- Holds the two bushes of a heavy hinge. A glazing robot uses it twice: at the boom's pivot and at the tilting head.
- Sits in two parallel steel plates, 12 or 15 mm thick, whose outer faces are 140 mm apart. The plates' holes are cut to suit the boss.
- A bronze bush goes in from each end: 50 mm outside, 40 mm long, with a flange of 62 × 3.5 mm that lies on the end face. Its pin is 40 mm.
- Both bushes must line up in the finished machine.
- The next part turns 0.5 mm outside the bush flanges, so nothing may stand out past the plates.
- Worst load: 130 kN across the pin, shared by both bushes.
- Outdoor use; 400 a year.

Welding will pull two separate rings out of line, so one tube runs right through both plates. It is turned from S355, which welds to the plates without trouble, and is 140 mm long so that its ends come flush with their outer faces.

The outside is 80 mm. That leaves a 15 mm wall round the 50 mm bore, and 9 mm of end face beyond the bush's flange.

The bore is the same size all the way. It is first turned small, and after welding one reamer passes from end to end and cuts both seats on one axis. A step in the middle would need two set-ups. All edges have 0.5 mm chamfers, which start the bushes.

CAD program (build123d, mm):

```python
"""Pivot boss."""

from math import radians, sin, tan
from build123d import *

SPINE_HALF = 70
BOSS_D = 80
BOSS_BORE = 50


def rounded(corners, closed=True):
    """Lines through corners (x, y), with an arc where a corner is (x, y, radius)."""
    points, runs = [Vector(*c[:2]) for c in corners], []
    for k, (corner, p) in enumerate(zip(corners, points)):
        if len(corner) < 3 or not corner[2]:
            runs.append([p])
            continue
        back, ahead = (points[k - 1] - p).normalized(), (points[(k + 1) % len(points)] - p).normalized()
        half, r = radians(back.get_angle(ahead)) / 2, corner[2]
        runs.append([p + back * (r / tan(half)), p + (back + ahead).normalized() * (r / sin(half) - r), p + ahead * (r / tan(half))])
    return chain(runs, closed)


def chain(runs, closed=True):
    """Points and three-point arcs, joined by lines."""
    edges = []
    for k, run in enumerate(runs):
        if len(run) == 3:
            edges.append(Edge.make_three_point_arc(*run))
        following = runs[(k + 1) % len(runs)][0]
        if (closed or k < len(runs) - 1) and (following - run[-1]).length > 1e-6:
            edges.append(Edge.make_line(run[-1], following))
    return Wire(edges)


def outline(corners):
    face = Face(rounded(corners))
    return face if face.normal_at().Z > 0 else -face


def turned(corners):
    """A half section (radius, z), to be revolved about z."""
    return Plane.XZ * outline(corners)


def sleeve_section(bore, outside, length, edge=0.5):
    r, big = bore / 2, outside / 2
    return turned([(r + edge, 0), (big - edge, 0), (big, edge), (big, length - edge), (big - edge, length), (r + edge, length), (r, length - edge), (r, edge)])


bore = BOSS_BORE
outside = BOSS_D
length = 2 * SPINE_HALF

with BuildPart() as part:
    revolve(sleeve_section(bore, outside, length), Axis.Z)

result = part.part
```
